Lower body of a 70 g hand-thrown toy aircraft, which also lands on it. Stations run aft from the nose tip, heights from the datum plane; millimetres.
- Upper body: flat seam at height -2, with sockets 3.6 across and 3.3 deep at station 192, 27.5 each side.
- It completes three round seats centred at height 0. Nose cap: station 37.5, 23.6 across, narrowing 12° a side over 4. Two nozzles: station 371.5, 23.7 off centre, 23.1 across, 2.6 long, each with a 12 airway.
- Electronics tray, from below, against a flat at -14: body 23.4 wide from station 64.5, 28.4 wide from 110.5 to 165.2. Its cooling air leaves by the nozzles. The cell goes in from below, through the tray's hatch, which swings down about a hinge at station 62.7, height -16.
- A cell 20 wide, from height -14 to -5 at station 64.7, pushes forward with 14 N in a crash.
- Propeller tips reach height -23.7 at station 292, 74 off centre. Keep them 8 above level ground.
- Landing: 4 N on any one ground contact.
- 60,000 a year.

It must be light, soft to land on and kind to the cell, so I mould it in bead foam as a shell of about 3 mm, open at the seam. The front stays solid as far as the tray's pocket. Above a bevel, 6 of the cell's 9 mm meet it, at 14/(20 x 6) = 0.12 MPa.

Two trunks grow out of the keel, give the hand a grip and lead the air to the nozzles. Four skids reach height -33, which leaves 9.3 under the propeller tips. The rear pair stands beside the propellers, where a low wing would bring the tips down. A skid tapers from about 5 thick to 3.3, which gives draft. The front feet are the smaller, 11 long, and 4 N on one is about 0.1 MPa. A cross frame at station 174 ties the front pair together.

Two tapered pegs, 3.5 across at the seam, enter the upper body's sockets and locate the halves for gluing.

The part in CadQuery (millimetres):

```python
"""Belly."""

import math
import cadquery as cq

LENGTH, SPAN = 390, 320
SEAM = -2  # height of the joint between upper body and belly
SKIN = 3
GLUE = 0.05  # bond line
FOAM_DRAFT = 3
BODY_END = 371.5
NOSE_LENGTH, NOSE_RADIUS = 37.5, 12.8
NACELLE_X = 23.7
ROOM_END = 368
ROOT_X = 43
KEEL = [
    (NOSE_LENGTH, 0, NOSE_RADIUS, NOSE_RADIUS, 2),
    (47, 0, 15, 15.2, 2.4),
    (61, 0, 17.1, 19.3, 3.4),
    (84, 0, 19.6, 21, 3.9),
    (102, 0, 20, 21, 4),
    (183, 0, 20, 21, 4),
    (225, 0, 19, 15, 3),
    (290, 0, 18, 9.5, 2.6),
    (373, 0, 17, 7, 2.4),
]
TRUNK = [
    (136, 11.5, 7, 8, 2.3),
    (160, 19, 8.3, 12.2, 2.3),
    (186, 24, 9.7, 15.5, 2.3),
    (209, 24, 9.9, 15.5, 2.3),
    (239, NACELLE_X, 10.6, 14.2, 2.2),
    (288, NACELLE_X, 12.3, 12.6, 2),
    (373, NACELLE_X, 12.3, 12.3, 2),
]
KEEL_FLAT, BELLY_SKIN, CHIN_END = -14, 3.05, 74  # the chin is solid and cushions the cell
SKIDS = [(20.5, (153, 33), (168, 11)), (27, (267, 42), (285, 16))]
SKID_ROOT, SKID_FLAT, SKID_ROOT_THICK, SKID_FOOT_THICK, SKID_FRAME = -9, -33, 5.4, 3.4, 174
PEG_X, PEG_STATION, PEG_D, PEG_HEIGHT, PEG_BOSS = 27.5, 192, 3.5, 3, 8
TUNNEL = [(148, 15, -5.5), (170, 21.5, -9.6), (186, NACELLE_X, -9.6), (300, NACELLE_X, -2.2)]  # the room between the trunks: station, half width, floor
SPIGOT_D = 23.6
SPIGOT_LENGTH = 4
SPIGOT_TAPER = 12
FORMED_WALL = 0.35  # of canopy and nozzles
NOZZLE_BASE = 24
NOZZLE_END = 18.4
NOZZLE_LENGTH = LENGTH - BODY_END
STUB_LENGTH = 2.6
STUB_BORE = 12
WALL = 0.7  # of tray and hatch; they are nylon, as ABS doesn't fill so thin
TRAY_STATION = 63.5
TRAY_LENGTH = 101
TRAY_PLAY = 0.35
NECK_WIDTH, NECK_LENGTH, SHOULDER = 22, 41.5, 47
BAY_WIDTH = 27
LEAD_IN = 2.6


def tan(degrees):
    return math.tan(math.radians(degrees))


def running_total(steps):
    run = [0]
    for step in steps:
        run.append(run[-1] + step)
    return run


def count_passed(run, s):
    return sum(r <= s for r in run)


def flowing(rows, count):
    """Rows at even steps, on curves that pass through the given ones without overshooting them."""
    steps = [math.hypot(b[0] - a[0], max(abs(v - u) for u, v in zip(a[1:], b[1:]))) for a, b in zip(rows, rows[1:])]
    rates = [[(v - u) / h for u, v in zip(a, b)] for a, b, h in zip(rows, rows[1:], steps)]
    slopes = [rates[0], *([2 * p * q / (p + q) if p * q > 0 else 0 for p, q in zip(a, b)] for a, b in zip(rates, rates[1:])), rates[-1]]
    run, out = running_total(steps), []
    for i in range(count):
        s = run[-1] * i / (count - 1)
        k = min(count_passed(run, s), len(steps)) - 1
        t, h = (s - run[k]) / steps[k], steps[k]
        out.append([(1 + 2 * t) * (1 - t) ** 2 * a + t * (1 - t) ** 2 * h * p + t * t * (3 - 2 * t) * b + t * t * (t - 1) * h * q
                    for a, b, p, q in zip(rows[k], rows[k + 1], slopes[k], slopes[k + 1])])
    return out


def spline_section(points):
    """A section bounded by a spline through the points and a straight foot."""
    curve = cq.Edge.makeSpline(points, parameters=list(range(len(points))))
    return cq.Wire.assembleEdges([curve, cq.Edge.makeLine(points[-1], points[0])])


def frame_section(station, trace, spans):
    """A section across the aircraft, through evenly spaced points of the trace (x, z)."""
    fine = [cq.Vector(x, -station, z) for x, z in trace]
    run = running_total((b - a).Length for a, b in zip(fine, fine[1:]))
    points = [fine[0]]
    for k in range(1, spans):
        s = run[-1] * k / spans
        i = count_passed(run, s) - 1
        points.append(fine[i] + (fine[i + 1] - fine[i]) * ((s - run[i]) / (run[i + 1] - run[i])))
    return spline_section([*points, fine[-1]])


HALF_TURN = [math.pi * k / 300 for k in range(301)]


def arch(station, x, half, height, fullness=2, foot=0):
    """An oval arch on its foot, drafted from there; a negative height hangs it below."""
    rises = [abs(math.sin(t)) ** (2 / fullness) if 0 < t < 3.14 else 0 for t in HALF_TURN]
    lean = tan(FOAM_DRAFT) * abs(height) * min(fullness - 2, 1)
    return frame_section(station, [(x + (half - lean * r) * math.copysign(abs(math.cos(t)) ** (2 / fullness), math.cos(t)), foot + height * r) for t, r in zip(HALF_TURN, rises)], 16)


def lens(z, leading, chord, thick):
    """A skid's section, round-nosed and blunt at its trailing edge."""
    turns = [2 * math.pi * (k + 6) / 24 for k in range(24)]
    points = [cq.Vector(math.copysign(abs(math.sin(t)) ** 0.4, math.sin(t)) * thick / 2 * (0.96 + 0.06 * math.cos(t)), -leading - chord * (1 - math.cos(t)) / 2, z) for t in turns]
    return cq.Wire.assembleEdges([cq.Edge.makeSpline(points, periodic=True, parameters=list(range(25)))])


def turned(points):
    """A solid turned about the y axis, from (y, radius) points."""
    return cq.Workplane("YZ").polyline([(y, -r) for y, r in points]).close().revolve(360, (0, 0), (1, 0))


TRAY_SEAT = (0, -TRAY_STATION, KEEL_FLAT - WALL)


def both_sides(shape):
    return shape.mirror("YZ", union=True)


def layer(bottom, top):
    """All that lies between two heights."""
    return cq.Workplane("XY", origin=(0, -LENGTH / 2, bottom)).box(SPAN, 2 * LENGTH, top - bottom, centered=(True, True, False))


def tail_cut():
    """All that lies behind the body's drafted rear face."""
    reach = 30
    lean = reach * tan(2)
    return (
        cq.Workplane("YZ")
        .polyline([(-BODY_END, 0), (lean - BODY_END, reach), (-LENGTH, reach), (-LENGTH, -reach), (lean - BODY_END, -reach)])
        .close()
        .extrude(SPAN / 4, both=True)
    )


def nozzle_radius(depth):
    return (NOZZLE_BASE - (NOZZLE_BASE - NOZZLE_END) * depth / NOZZLE_LENGTH) / 2


def nose_spigot():
    tip = SPIGOT_LENGTH - NOSE_LENGTH
    radius = lambda ahead: SPIGOT_D / 2 - ahead * tan(SPIGOT_TAPER)
    return turned([(tip, 0), (tip - 0.4, radius(SPIGOT_LENGTH - 0.4)), (-NOSE_LENGTH - 1, radius(-1)), (-NOSE_LENGTH - 1, 0)])


def spigots():
    """The nose spigot and the two nozzle stubs, which the foam halves share."""
    radius = lambda depth: nozzle_radius(depth) - FORMED_WALL - 2 * GLUE
    stub = turned([(2, 0), (2, radius(-2)), (0.8 - STUB_LENGTH, radius(STUB_LENGTH - 0.8)), (-STUB_LENGTH, radius(STUB_LENGTH) - 0.8), (-STUB_LENGTH - 0.4, 0)])
    return nose_spigot().union(both_sides(stub.translate((NACELLE_X, -BODY_END, 0))))


def stub_bores():
    """The air's way through the nozzle stubs, half in each moulding"""
    out = -BODY_END - STUB_LENGTH - 1
    bore = turned([(3 - ROOM_END, 0), (2 - ROOM_END, STUB_BORE / 2), (out, STUB_BORE / 2), (out - 1, 0)])
    return both_sides(bore.translate((NACELLE_X, 0, SEAM + 0.5)))


def pegs():
    cone = cq.Solid.makeCone(PEG_D / 2 + 0.1, PEG_D / 2 - 0.3, PEG_HEIGHT + 1, cq.Vector(PEG_X, -PEG_STATION, SEAM - 1), cq.Vector(0, 0, 1))
    return both_sides(cq.Workplane(obj=cone))


def peg_bosses(way):
    """Lands for the pegs, which widen as they rise (1) or sink (-1) from the seam."""
    boss = cq.Solid.makeCone(PEG_BOSS / 2, PEG_BOSS / 2 + 20 * tan(2), 20, cq.Vector(PEG_X, -PEG_STATION, SEAM - 3 * way), cq.Vector(0, 0, way))
    return both_sides(cq.Workplane(obj=boss))


def cross_frame(station, edge, thick, way):
    """A bulkhead that thickens as it rises (1) or sinks (-1) from its edge."""
    near, far = thick / 2, thick / 2 + 20 * tan(2)
    return (
        cq.Workplane("YZ")
        .polyline([(-station - near, edge), (-station + near, edge), (-station + far, edge + 20 * way), (-station - far, edge + 20 * way)])
        .close()
        .extrude(ROOT_X, both=True)
    )


def room_ends(room, start, way):
    """The room, closed by drafted end walls; it rises (1) or sinks (-1) from the seam."""
    reach = 30
    lean = way * reach * tan(FOAM_DRAFT)
    between = (
        cq.Workplane("YZ")
        .polyline([(lean - start, SEAM - reach), (-lean - start, SEAM + reach), (lean - ROOM_END, SEAM + reach), (-lean - ROOM_END, SEAM - reach)])
        .close()
        .extrude(SPAN / 4, both=True)
    )
    return room.intersect(between)


def tray_plan(grow, front):
    """Narrow round the cell, and wider for its plug and the receiver."""
    slant = 0.2 * grow
    half = [(NECK_WIDTH / 2 + grow, front), (NECK_WIDTH / 2 + grow, slant - NECK_LENGTH), (BAY_WIDTH / 2 + grow, slant - SHOULDER), (BAY_WIDTH / 2 + grow, -TRAY_LENGTH - grow)]
    outline = [*half[::-1], *[(-x, y) for x, y in half], half[-1]]
    return cq.Sketch().polygon(outline).vertices("<Y or >Y").fillet(0.8 + grow).reset()


def tray_block(grow, front, height):
    lean = height * tan(FOAM_DRAFT)
    top = tray_plan(grow - lean, front - lean).moved(cq.Location((0, 0, height)))
    return cq.Workplane("XY").placeSketch(tray_plan(grow, front), top).loft(ruled=True)


def tray_opening():
    """The tray's pocket, with a lead-in for the cell that also clears the swinging hatch."""
    pocket = tray_block(WALL + TRAY_PLAY, 0, SEAM - KEEL_FLAT + WALL + 1)
    lead_in = cq.Solid.makeLoft([
        cq.Workplane("XY", origin=(0, (reach - 3) / 2, z)).rect(NECK_WIDTH + 0.6 - 0.1 * z, reach + 3).val()
        for z, reach in ((0, LEAD_IN + WALL), (LEAD_IN + WALL + 1, -1))
    ])
    return pocket.union(cq.Workplane(obj=lead_in)).translate(TRAY_SEAT)


def belly_body(inset=0):
    """The keel with the two engine trunks that grow out of it, or the room one skin inside them."""
    trunk = cq.Solid.makeLoft([arch(s, x, half - inset, inset - depth, n) for s, x, half, depth, n in flowing(TRUNK, 20)])
    keel = cq.Solid.makeLoft([arch(s, x, half - inset, inset - depth - 0.2, n, 0.2) for s, x, half, depth, n in flowing(KEEL, 48)])
    return (
        cq.Workplane(obj=keel)
        .intersect(layer(KEEL_FLAT + inset, 10))
        .union(both_sides(cq.Workplane(obj=trunk)))
    )


def skid(x, root, foot):
    blade = cq.Solid.makeLoft([lens(SKID_ROOT, *root, SKID_ROOT_THICK), lens(SKID_FLAT, *foot, SKID_FOOT_THICK)], True)
    return cq.Workplane(obj=blade).translate((x, 0, 0))


def belly_outside():
    belly = (
        belly_body()
        .cut(tail_cut())
        .union(spigots())
        .intersect(layer(SEAM - 40, SEAM))
        .union(pegs())
    )
    for sizes in SKIDS:
        belly = belly.union(both_sides(skid(*sizes)))
    return belly


def belly_rooms():
    """The rooms ahead of and behind the frame that ties the front skids together."""
    tunnel = cq.Solid.makeLoft([
        cq.Workplane("XZ", origin=(0, -station, (SEAM + 1 + floor) / 2)).rect(2 * half, SEAM + 1 - floor).val()
        for station, half, floor in TUNNEL
    ], True)
    return (
        room_ends(belly_body(BELLY_SKIN), CHIN_END, -1)
        .union(cq.Workplane(obj=tunnel))
        .cut(cross_frame(SKID_FRAME, SEAM + 3, SKIN - 0.2, -1))
        .cut(peg_bosses(-1))
    )


def make_belly():
    """Lower shell with the trunks that the aircraft is thrown by and the skids that it lands on"""
    return belly_outside().cut(belly_rooms()).cut(tray_opening()).cut(stub_bores())


result = make_belly()
```
